- Sets the angle of a drone's removable wing and keeps the wing from sliding off. The wing turns about a tube 180 mm ahead of this part.
- y is from the aircraft's centreline. The part stays in the wing, held in ribs at y 107 to 113 and 215 to 219.
- When the wing slides on, the part enters a 6 mm plywood wall at y 54 to 60. Behind that wall sits a standard shaft collar for 10 mm, at y 44 to 54, with an M5 set screw at its middle.
- Side load at the wall: about 300 N, from flaps and lift at 6 g.
- Outward pull: about 200 N.
- The wing comes off for every transport, outdoors.
- 300 a year.

The collar fixes the diameter at 10 mm; the question is whether that is stiff and strong enough. Between the root rib and the middle of the wall the pin is free over 50 mm. So 300 N bends it with 15 N·m, or 153 MPa on 98 mm³. Aluminium 7075-T6 yields near 500 MPa, weighs a third of steel and doesn't rust in wet wood. Resting in its two ribs, the pin gives by about 1.1 mm at the wall under 300 N, which turns the wing by 0.4° about its tube. That is stiff enough, as the flaps can trim it out.

The length is 180 mm. That reaches from y 40, through the collar, to just past the second rib, and two ribs 100 mm apart hold its direction.

A groove 6 mm wide and 7 mm in diameter lies 9 mm from the point, level with the set screw. The screw drops 1.5 mm below the surface, so the pull is taken by a shoulder and not by friction, and burrs stay below the sliding diameter. The point has a 1 mm lead-in. Bar of 10 mm needs turning only at that end.

CAD program (CadQuery, mm):

```python
"""Incidence pin. Its z runs outboard from its point, which lies at y 40 in the aircraft."""

import cadquery as cq

LEAD_IN = 1
PIN_D = 10
PIN_LENGTH = 180
PIN_GROOVE = (7, 6)
PIN_GROOVE_AT = 9

groove_d, groove_width = PIN_GROOVE

pin = cq.Workplane("XY").circle(PIN_D / 2).extrude(PIN_LENGTH).faces("<Z").chamfer(LEAD_IN)

groove = (
    cq.Workplane("XY", origin=(0, 0, PIN_GROOVE_AT - groove_width / 2))
    .circle(PIN_D)
    .circle(groove_d / 2)
    .extrude(groove_width)
)

result = pin.cut(groove)
```
